A robot's forearm rolls on a short hollow shaft, with cables running through it. Datum: the front face of the bearing, z toward the forearm.

- Bearing: crossed roller, 100 mm bore, z = −16 to 0. Its inner ring must be clamped.
- Seal in front of it: runs on 110 mm, 12 mm wide.
- Forearm: face at z = 18 with an 80 mm centring bore 3.5 mm deep. Eight M6 screws sit on a 92 mm circle at ±60, ±82, ±104 and ±126°, and a 5 × 16 mm dowel at 157.5°.
- Drive gear behind: 80 mm spigot, 3 mm long, face against the bearing; eight M5 screws on a 91 mm circle from 0°.
- Keep a 72 mm passage clear.
- Torque 130 N m, tilting moment 360 N m, both at peak.

Everything here is concentric, so it is a turned ring with a 72 mm bore. It is made of 42CrMo4, with the centring diameters ground.

A 100 mm journal carries the bearing, and a 110 mm collar does two jobs: its rear face is the bearing's shoulder, and its rim is the seal's track. The journal is 15.9 mm long. The 16 mm ring therefore stands 0.1 mm proud, and the gear clamps it when its screws are drawn up.

The gear centres in an 80 mm recess, 3.4 mm deep, at the rear. The forearm centres on a 79.96 mm spigot, 3 mm long, at the front.

The M6 threads are 13 mm deep and end within the 18 mm collar, where the wall is thickest. At about 14 kN each they hold 8 × 14 × 0.15 × 46 = 770 N m by friction, so the dowel only sets the angle.

The model, in CadQuery:

```python
"""J4 shaft."""

import math
import cadquery as cq

FIT = 0.04
NIP = 0.1  # the outer ring of a crossed roller bearing, and J4's inner ring, stands proud of its seat, so that it is clamped
PITCH = {2.5: 0.45, 3: 0.5, 4: 0.7, 5: 0.8, 6: 1, 8: 1.25, 10: 1.5, 12: 1.75, 16: 2}
TAP_DRILL = {3: 2.5, 4: 3.3, 5: 4.2, 6: 5, 8: 6.8, 10: 8.5, 12: 10.2, 16: 14}


def polar(radius, angle):
    return radius * math.cos(math.radians(angle)), radius * math.sin(math.radians(angle))


DOWEL = (5, 16)
J4_X = 230
J4_BEARING = (100, 140, 16)
J4_SEAL = (110, 130, 12)
J4_BORE = 72
J4_GEARS = {"circle": 91, "screws": 8}
ROOT_X = 248
ROOT_CIRCLE = 92
ROOT_PILOT = 80
ROOT_SCREWS = [polar(ROOT_CIRCLE / 2, way * angle) for way in (1, -1) for angle in (60, 82, 104, 126)]  # where a straight driver reaches them through the forearm
ROOT_DOWEL = polar(ROOT_CIRCLE / 2, 157.5)


def pierce(places, *steps):
    """A stepped hole (diameter, depth) under each place."""
    points = [(0, 0), *((d / 2, -depth) for d, depth in steps)]
    tool = cq.Workplane("XZ").polyline(points).close().revolve(360, (0, 0, 0), (0, 1, 0)).val()
    return places.eachpoint(lambda place: tool.moved(place), True)


def point_of(diameter):
    return diameter / 2 * math.tan(math.radians(20))


def tap(places, screw, depth):
    """A blind thread, its core hole drilled on past it."""
    core, floor = TAP_DRILL[screw], depth + 2 * PITCH[screw]
    return pierce(places, (screw, 0), (screw, depth), (core, depth), (core, floor), (0, floor + point_of(core)))


def dowel_holes(places, dowel):
    diameter, depth = dowel[0], dowel[1] / 2 + 1
    return pierce(places, (diameter, 0), (diameter, depth), (0, depth + point_of(diameter)))


ROOT_Z, J4_SPIGOT = ROOT_X - J4_X, 3
FOOT_Z = NIP - J4_BEARING[2]
STEP_Z = J4_SPIGOT + 0.5 - J4_BEARING[2]
J4_SHAFT = [
    (J4_BORE / 2, STEP_Z),
    (ROOT_PILOT / 2, STEP_Z),
    (ROOT_PILOT / 2, FOOT_Z),
    (J4_BEARING[0] / 2, FOOT_Z),
    (J4_BEARING[0] / 2, 0),
    (J4_SEAL[0] / 2, 0),
    (J4_SEAL[0] / 2, ROOT_Z),
    ((ROOT_PILOT - FIT) / 2, ROOT_Z),
    ((ROOT_PILOT - FIT) / 2, ROOT_Z + J4_SPIGOT),
    (J4_BORE / 2, ROOT_Z + J4_SPIGOT),
]

shaft = (
    cq.Workplane("XZ")
    .polyline(J4_SHAFT)
    .close()
    .revolve(360, (0, 0, 0), (0, 1, 0))
)

# Chamfers: the foot, the flange's rim, the bore and the spigot
shaft = shaft.faces("<Z").edges("%CIRCLE").chamfer(0.5)
shaft = shaft.edges("%CIRCLE").edges(cq.selectors.RadiusNthSelector(-1)).edges(">Z").chamfer(1)
shaft = shaft.faces(">Z").edges("%CIRCLE").edges(cq.selectors.RadiusNthSelector(0)).chamfer(1)
shaft = shaft.faces(">Z").edges("%CIRCLE").edges(cq.selectors.RadiusNthSelector(-1)).chamfer(0.5)

root = cq.Workplane("XY", origin=(0, 0, ROOT_Z))
foot = cq.Workplane(cq.Plane(origin=(0, 0, FOOT_Z), xDir=(1, 0, 0), normal=(0, 0, -1)))

shaft = (
    shaft
    .cut(tap(root.pushPoints(ROOT_SCREWS), 6, 13))
    .cut(tap(foot.polarArray(J4_GEARS["circle"] / 2, 0, 360, J4_GEARS["screws"]), 5, 9))
    .cut(dowel_holes(root.pushPoints([ROOT_DOWEL]), DOWEL))
)

result = shaft
```
